The rod of our hydraulic cylinder, 22 mm in diameter, comes out through this part. It guides the rod, keeps oil in and dust out, and stops the piston at full stroke with 8.9 kN.

Depths are from the cylinder head's front face. The head is threaded M42 x 1.5 down to 17 mm and has a 39 mm sealing bore from 22 to 28, with a lead-in cone from 20. From 28 to 33 a wide recess feeds oil, which must get past you to the rod; behind it the bore is 39 mm again. The piston stops at 36. Its own guide is then centred at 78.5, and I want at least 65 mm between the two guides' centres. Allow for 1.2 kN sideways on yours.

Bought pieces: bush 22 x 25 x 25, U-ring 22 x 28 x 4.5, wiper 22 x 30 x 4. The nearest thing on the rod stays 39 mm in front of the head. 300 a year.

The guides need distance, so the bush goes as far out as it can, with only the wiper beyond it. Its centre is 7.5 mm inside the head's face, 71 mm from the piston's guide. The bush then carries 1,200 / (22 x 25) = 2.2 MPa.

The part is turned from cast iron, which cuts cleanly and takes the piston's stop load in compression.

- **Nose:** 34 mm across for the first 8.5 mm, so oil from the recess can flow round it to the rod.
- **Seals:** the U-ring sits in a 28 mm groove close to the oil. An O-ring groove on the 38.94 mm seat closes the outside.
- **Thread:** 14 mm of M42 x 1.5 takes the 8.9 kN at about 10 MPa in shear.
- **Flange:** 52 mm across and 10 mm thick. It bears on the head, so the stop's position is fixed, and stays well behind the rod's fittings. Four 5 mm holes take a pin spanner.

The part in CadQuery (millimetres):

```python
"""Gland. z = 0 is its inner end, where the piston stops, and z runs outward; the head's front face is at z = 36."""

import math
import cadquery as cq

DRILL_POINT = 140  # included angle


def stepped(start, *steps, edge=0.5, inside=False):
    """Corners (d, z) of a run of diameters, each given as (d, end); the corners that stand out are chamfered."""
    way, corners = (1 if inside else -1), []
    for k, (d, end) in enumerate(steps):
        drops = [way * (steps[n][0] - d) / 2 if 0 <= n < len(steps) else edge for n in (k - 1, k + 1)]
        first, last = (max(drop, 0) if drop < 1.3 * edge else edge for drop in drops)  # a low step is all chamfer
        for corner in ((d + 2 * way * first, start), (d, start + first), (d, end - last), (d + 2 * way * last, end)):
            if not corners or math.dist(corner, corners[-1]) > 1e-6:
                corners.append(corner)
        start = end
    return corners


STROKE = 254
HEAD_END_X = 327
FIT = 0.06
SQUARE_ANGLES = (0, 90, 180, 270)
BARREL_X = -14
ROD_D = 22
PISTON_L = 26
STOP_TUBE_L = 25
GLAND_X = BARREL_X + PISTON_L + STOP_TUBE_L + STROKE
RING_W = 2.7
GLAND_SEAT = 39
GLAND_THREAD = 42
GLAND_THREAD_Z = 19
GLAND_FLANGE_Z, GLAND_L, GLAND_FLANGE_D = HEAD_END_X - GLAND_X, 46, 52
ROD_BUSH_OD, ROD_BUSH_L, WIPER_Z, WIPER_OD, GLAND_THROAT = 25, 25, 41, 30, ROD_D + 0.4
ROD_BUSH_Z = WIPER_Z - ROD_BUSH_L  # as far out as it goes
GLAND_OUTSIDE = stepped(0, (34, 8.5), (GLAND_SEAT - FIT, GLAND_THREAD_Z), (GLAND_THREAD, GLAND_FLANGE_Z), (GLAND_FLANGE_D, GLAND_L))
GLAND_BORE = stepped(0, (GLAND_THROAT, ROD_BUSH_Z), (ROD_BUSH_OD, WIPER_Z), (WIPER_OD, GLAND_L), edge=0.3, inside=True)
# grooves are (d, start, width); d is the floor's diameter
ROD_SEAL_GROOVE = (28, 5, 5)
GLAND_GROOVES = [(GLAND_SEAT - 3.2, 10.3, RING_W), (GLAND_THREAD - 2.2, GLAND_FLANGE_Z - 3, 3)]
PIN_HOLE_R, PIN_HOLE_D, PIN_HOLE_DEPTH = 20.5, 5, 5  # for a pin spanner

gland = (
    cq.Workplane("XZ")
    .polyline([(d / 2, z) for d, z in GLAND_OUTSIDE + GLAND_BORE[::-1]])
    .close()
    .revolve(360, (0, 0), (0, 1))
)

for d, start, width in GLAND_GROOVES:
    ring = cq.Workplane("XY", origin=(0, 0, start)).circle(GLAND_THREAD / 2 + 1).circle(d / 2).extrude(width)
    gland = gland.cut(ring)

d, start, width = ROD_SEAL_GROOVE
gland = gland.cut(cq.Workplane("XY", origin=(0, 0, start)).circle(d / 2).extrude(width))

floor = GLAND_L - PIN_HOLE_DEPTH
point = PIN_HOLE_D / 2 / math.tan(math.radians(DRILL_POINT / 2))
pin_hole = (
    cq.Workplane("XZ")
    .moveTo(PIN_HOLE_R, GLAND_L + 1)
    .lineTo(PIN_HOLE_R + PIN_HOLE_D / 2, GLAND_L + 1)
    .lineTo(PIN_HOLE_R + PIN_HOLE_D / 2, floor)
    .lineTo(PIN_HOLE_R, floor - point)
    .close()
    .revolve(360, (PIN_HOLE_R, 0), (PIN_HOLE_R, 1))
)
for a in SQUARE_ANGLES:
    gland = gland.cut(pin_hole.rotate((0, 0, 0), (0, 0, 1), a))

result = gland
```
